A laser receiver sits on an aluminium staff that telescopes over a fixed mast. The operator sets its height by hand. I need the collar at the staff's foot, which holds the staff at the chosen height.

The mast is a 38 mm round tube. The staff is 45 mm outside and 39 inside, and is fixed in the collar for good. The receiver weighs 2.4 kg and sits 755 mm above the staff's foot. A clamping lever with an M10 stud, 20 mm long, presses on the mast, so its head stands 39 mm from the mast's axis when tight.

The whole head shakes at 50 Hz, in rain and slurry. Two per machine, 120 a year.

The collar is 6061-T6 like the staff, so the two can be welded together. It is turned from thick tube, 64 mm outside and 56 long.

Inside are two bores that meet at mid length. The upper one, 45.1 mm, takes 28 mm of the staff. The lower one, 38.6 mm, slides on the mast with 0.3 mm of play all round. The step between them is a seat for the staff's end, so the weld doesn't have to set its position.

One hole is tapped M10 through the lower half, 14 mm below the step, where the stud reaches the mast without touching the staff. The wall there is 12.7 mm, which gives the aluminium more than one diameter of thread for a lever that is tightened often. At 32 mm radius the collar leaves 7 mm under the lever's head. The outer edges have 2 mm chamfers for the hand.

The model, in build123d:

```python
"""Mast collar."""

import math
from build123d import *

MAST_D = 38
STAFF_D = 45
COLLAR_D, COLLAR_L = 64, 56
UP, DOWN, AFT, FORE, RIGHT, LEFT = (Vector(v) for v in ((0, 0, 1), (0, 0, -1), (1, 0, 0), (-1, 0, 0), (0, 1, 0), (0, -1, 0)))
STANDING = (Align.CENTER, Align.CENTER, Align.MIN)


def outline(*corners, r=0, mode=Mode.ADD):
    """A polygon in the open sketch. A corner's third number is its radius, or its chamfer if negative; r holds for the others."""
    spots, edges, ends = [Vector(*c[:2]) for c in corners], [], []
    for k, (corner, p) in enumerate(zip(corners, spots)):
        size = corner[2] if len(corner) > 2 else r
        a, b = (spots[k - 1] - p).normalized(), (spots[(k + 1) % len(spots)] - p).normalized()
        half = math.radians(a.get_angle(b)) / 2
        back = size / math.tan(half) if size > 0 else -size
        ends.append((p + a * back, p + b * back))
        if size > 0:
            edges.append(Edge.make_three_point_arc(p + a * back, p + (a + b).normalized() * (size / math.sin(half) - size), p + b * back))
        elif size < 0:
            edges.append(Edge.make_line(*ends[-1]))
    edges += [Edge.make_line(a[1], b[0]) for a, b in zip(ends, ends[1:] + ends[:1]) if (a[1] - b[0]).length > 1e-6]
    add(Face(Wire.combine(edges)[0]), mode=mode)


def round_bar(d, length, way, *spots, mode=Mode.ADD):
    with Locations(*[Plane(spot, z_dir=way).location for spot in spots]):
        Cylinder(d / 2, length, align=STANDING, mode=mode)


def drill(d, depth, way, *spots):
    round_bar(d, depth, way, *spots, mode=Mode.SUBTRACT)


def turned(*corners):
    """A piece of revolution about z, from its half section: (diameter, z), or (diameter, z, chamfer)."""
    with BuildPart() as piece:
        with BuildSketch(Plane.XZ):
            outline(*[(c[0] / 2, c[1], -c[2] if len(c) > 2 else 0) for c in corners])
        revolve(axis=Axis.Z)
    return piece.part


with BuildPart() as collar:
    add(turned((MAST_D + 0.6, -COLLAR_L / 2, 0.5), (COLLAR_D, -COLLAR_L / 2, 2), (COLLAR_D, COLLAR_L / 2, 2), (STAFF_D + 0.1, COLLAR_L / 2, 0.5), (STAFF_D + 0.1, 0), (MAST_D + 0.6, 0)))
    drill(10, COLLAR_D / 2, LEFT, (0, COLLAR_D / 2, -COLLAR_L / 4))

result = collar.part
```
